Until a motor is wired, its round encoder socket needs a cover against dust that is pushed on and pulled off by hand. The socket's collar stands 8 mm above a flat plate and is 16.4 mm across at its top and 16.5 mm at its foot; screw heads on the plate leave 15 mm free round the collar's axis, and the cover may rise to 12 mm above the plate. We need 20,000 a year, and the cover is thrown away or kept by the user.

A soft cap can hold by its own stretch, so there is no latch. It is moulded in TPE, which also lets it come off the mould easily.

The bore is 0.4 mm smaller than the collar all the way up, a stretch of about 2.5 %. The mouth flares to 17 mm over the first 0.8 mm, so that it finds the collar. The skirt is about 1.3 mm thick and 8.2 mm deep, 0.2 mm more than the collar's height, so its edge is pressed against the plate when the cap is home.

At the top a 19.4 mm rim runs out into a pull tab, 0.9 mm thick, that reaches 6 mm past the rim, high enough above the plate for a fingertip. The crown is 1.8 mm thick, which keeps it from caving in when pushed. The mould parts under the rim, and the gate is there too.

The model, in FreeCAD:

```python
"""Dust cap."""

import math
import FreeCAD as App
import Part
from FreeCAD import Vector

LEAD_IN = 0.4
ROUND_D = 16.4
DUST_D, DUST_H, DUST_RIM_D, DUST_TOP_T, DUST_TOP_R, DUST_TAB, DUST_TAB_T = 18.6, 10, 19.4, 1.8, 0.8, 17, 0.9
DUST_GRIP = 0.4  # the soft cap stretches by this much
DRAFT = 1


def tan(degrees):
    return math.tan(math.radians(degrees))


def turned(x, y, degrees):
    a = math.radians(degrees)
    return x * math.cos(a) - y * math.sin(a), x * math.sin(a) + y * math.cos(a)


def section(points):
    """Half the section of a round piece, through (diameter, z)."""
    corners = [Vector(d / 2, 0, z) for d, z in points]
    return Part.Face(Part.makePolygon(corners + corners[:1]))


DUST_DEPTH = DUST_H - DUST_TOP_T

lean = 2 * DUST_DEPTH * tan(DRAFT / 2)
rim = DUST_RIM_D / 2
angle = 180 - math.degrees(math.acos(rim / DUST_TAB))
tangent = turned(rim, 0, angle)

# pull tab
tip_r = 1.5
tip_x = -DUST_TAB + tip_r * DUST_TAB / rim  # centre of the rounded tip
dx, dy = turned(tip_r, 0, angle)
rim_a = Vector(tangent[0], tangent[1], DUST_DEPTH)
rim_b = Vector(tangent[0], -tangent[1], DUST_DEPTH)
tip_a = Vector(tip_x + dx, dy, DUST_DEPTH)
tip_b = Vector(tip_x + dx, -dy, DUST_DEPTH)
top = Part.Wire([
    Part.Arc(rim_b, Vector(rim, 0, DUST_DEPTH), rim_a).toShape(),
    Part.LineSegment(rim_a, tip_a).toShape(),
    Part.Arc(tip_a, Vector(tip_x - tip_r, 0, DUST_DEPTH), tip_b).toShape(),
    Part.LineSegment(tip_b, rim_b).toShape(),
])
cap = Part.Face(top).extrude(Vector(0, 0, DUST_TAB_T))

# the crown stands above the tab
crown = Part.makeCylinder(rim - 0.1, DUST_TOP_T, Vector(0, 0, DUST_DEPTH))
crown = crown.makeFillet(DUST_TOP_R, [e for e in crown.Edges if e.BoundBox.ZMin > DUST_H - 0.01])

skirt = section([
    (ROUND_D + lean + 0.5, 0),
    (DUST_D, 0),
    (DUST_D + lean, DUST_DEPTH),
    (ROUND_D - DUST_GRIP, DUST_DEPTH),
    (ROUND_D + lean - DUST_GRIP, 2 * LEAD_IN),
]).revolve(Vector(0, 0, 0), Vector(0, 0, 1), 360)

result = cap.fuse(crown).removeSplitter().fuse(skirt).removeSplitter()
Part.show(result)
```
